The thumb lever of a fishing line clipper draws two sprung jaws together. Its free end also pushes out hooks of up to 2 mm wire.

Measured from the line about which it rocks:
- It hangs in a hook-shaped notch, 2.3 mm wide with a round end, in a 4.0 mm post. The post's axis is 0.7 mm ahead of the line.
- The upper jaw's outer face lies 0.85 mm below.
- The jaws must close by 1.75 mm at the post, which takes 117 N there. The thumb should give well under 30 N, and may push with 30 N.
- To stow, it flips over the post, turns half round and lies on the folded tools. The jaws' spring force must hold it there.
- Stowed, it may reach 60 mm from the post.

Wet use, 200,000 a year.

One pressing in 1.5 mm stainless 420, hardened, does every job. A window 4.4 mm wide behind, and a gap ahead, leave a crossbar 1.5 mm square that drops into the notch and clears the post by 0.2 mm a side.

A pressed-out cam with a ball of 3.5 mm radius touches the jaw 3.6 mm behind the crossbar. The arm is 50 mm long and raised by a 44 degree knee. Pressed 22 degrees, it closes the jaws, and about 5 more make the cut. The cam is then 4.4 mm from the bar and the tip 49 mm, so 117 N takes about 12 N plus friction. At 30 N the webs beside the window see some 360 MPa.

Two ears reach 2.4 mm ahead of the crossbar's centre. As the lever flips, they squeeze the jaws and pass over centre, so the spring force then holds it down.

The end is a fork, 4.5 mm at the mouth and 2.6 mm at the root, which takes 2 mm hook wire.

The model, in FreeCAD:

```python
"""Lever."""

import FreeCAD as App
import Part
from FreeCAD import Vector
from math import acos, atan2, cos, degrees, radians, sin, tan

BEND_R = 1.5  # inside radius of bends, in thicknesses
LEVER_T, KNEE_X, KNEE, ARM = 1.5, -2, 44, 50
NOSE_W, FORK_W, FORK_MOUTH, FORK_R, FORK_DEPTH = 11.5, 7.5, 4.5, 1.3, 6.5
BAR_W, EAR, EAR_R, WINDOW_L, WINDOW_W, WINDOW_R = 1.5, 2.4, 1.5, 2.4, 4.4, 0.3
CAM_X, CAM_R, CAM_DROP = -3.6, 3.5, 0.1  # ball of the cam, under the knee, tumbled bright and greased
CAM_RUN, CAM_TIP_R, CAM_BLEND = 11, 0.6, 0.5


def polar(length, angle):
    return Vector(length * cos(radians(angle)), 0, length * sin(radians(angle)))


def both_sides(half):
    return [(x, -y, r) for x, y, r in half] + half[::-1]


def rounded(corners):
    """A face from corners (x, y, radius)."""
    points = [Vector(x, y, 0) for x, y, r in corners]
    arcs = []
    for i, point in enumerate(points):
        r = corners[i][2]
        back = (points[i - 1] - point).normalize()
        ahead = (points[(i + 1) % len(points)] - point).normalize()
        half_angle = back.getAngle(ahead) / 2
        inward = (back + ahead).normalize()
        setback = r / tan(half_angle)
        arcs.append((point + back * setback, point + inward * (r / sin(half_angle) - r), point + ahead * setback))
    edges = []
    for i, arc in enumerate(arcs):
        edges.append(Part.LineSegment(arcs[i - 1][2], arc[0]).toShape())
        edges.append(Part.Arc(*arc).toShape())
    return Part.Face(Part.Wire(edges))


def upright(edge):
    return isinstance(edge.Curve, Part.Line) and abs(edge.Curve.Direction.z) > 0.9999


ARM_PLANE = App.Placement(
    Vector(KNEE_X, 0, 0),
    App.Rotation(
        Vector(-cos(radians(KNEE)), 0, sin(radians(KNEE))),
        Vector(0, -1, 0),
        Vector(sin(radians(KNEE)), 0, cos(radians(KNEE))),
        "ZXY",
    ),
)
LEVER_ARM = [(8, NOSE_W / 2, 100), (ARM, FORK_W / 2, 0.7), (ARM, FORK_MOUTH / 2, 0.7), (ARM - FORK_DEPTH, FORK_R, FORK_R)]
LEVER_PLAN = both_sides([(KNEE_X - EAR - 0.5, NOSE_W / 2, 0.8), *LEVER_ARM])


def lever_form(depth):
    """All above the surface that lies this deep under the lever's top: nose, arm and drop-shaped cam."""
    z = LEVER_T / 2 - depth
    knee = Vector(KNEE_X + z * tan(radians(KNEE / 2)), -NOSE_W, z)
    end = knee + polar(ARM + 6, 180 - KNEE)
    bend_r = BEND_R * LEVER_T + depth
    bend = bend_r * tan(radians(KNEE / 2))  # from the knee to the ends of its arc
    ball = Vector(CAM_X, 0, CAM_R - LEVER_T / 2 - CAM_DROP)
    run = ARM_PLANE.multVec(Vector(CAM_RUN, 0, LEVER_T)) - ball
    r, tip_r = CAM_R - LEVER_T + depth, CAM_TIP_R + depth
    flank = degrees(acos((r - tip_r) / run.Length))

    bend_start = knee + Vector(bend, 0, 0)
    bend_mid = bend_start + Vector(0, 0, bend_r) + polar(bend_r, 270 - KNEE / 2)
    bend_end = knee + polar(bend, 180 - KNEE)
    outline = Part.makePolygon([
        bend_end,
        end,
        Vector(end.x, -NOSE_W, ARM),
        Vector(EAR, -NOSE_W, ARM),
        Vector(EAR, -NOSE_W, z),
        bend_start,
    ])
    bend_arc = Part.Arc(bend_start, bend_mid, bend_end).toShape()
    block = Part.Face(Part.Wire([bend_arc, *outline.Edges])).extrude(Vector(0, 2 * NOSE_W, 0))

    heading = degrees(atan2(run.z, run.x))
    tip = ball + run
    ball_start = ball + polar(r, heading - 180)
    ball_end = ball + polar(r, heading - flank)
    tip_start = tip + polar(tip_r, heading - flank)
    tip_end = tip + polar(tip_r, heading)
    profile = Part.Wire([
        Part.Arc(ball_start, ball + polar(r, heading - (180 + flank) / 2), ball_end).toShape(),
        Part.LineSegment(ball_end, tip_start).toShape(),
        Part.Arc(tip_start, tip + polar(tip_r, heading - flank / 2), tip_end).toShape(),
        Part.LineSegment(tip_end, ball_start).toShape(),
    ])
    cam = Part.Face(profile).revolve(ball, run, 360)

    # blend the cam into the underside
    form = block.fuse(cam)
    seam = [
        e
        for f in form.Faces
        if isinstance(f.Surface, (Part.Plane, Part.Cylinder))
        for e in f.Edges
        if not isinstance(e.Curve, Part.Line) and abs(e.CenterOfMass.y) < NOSE_W / 2
    ]
    return form.makeFillet(CAM_BLEND, seam)


plan = rounded(LEVER_PLAN).extrude(Vector(0, 0, 20))
plan.Placement = ARM_PLANE * App.Placement(Vector(0, 0, -10), App.Rotation())
lever = lever_form(LEVER_T).cut(lever_form(0)).common(plan)
lever = lever.makeFillet(EAR_R, [e for e in lever.Edges if upright(e) and e.CenterOfMass.x > EAR - 0.01])

# the window, and the gap between the ears that hold the stowed lever down
windows = []
for x in (-(BAR_W + WINDOW_L) / 2, (BAR_W + WINDOW_L) / 2):
    window = Part.makeBox(WINDOW_L, WINDOW_W, 10, Vector(x - WINDOW_L / 2, -WINDOW_W / 2, -5))
    windows.append(window.makeFillet(WINDOW_R, [e for e in window.Edges if upright(e)]))

result = lever.cut(windows)
Part.show(result)
```
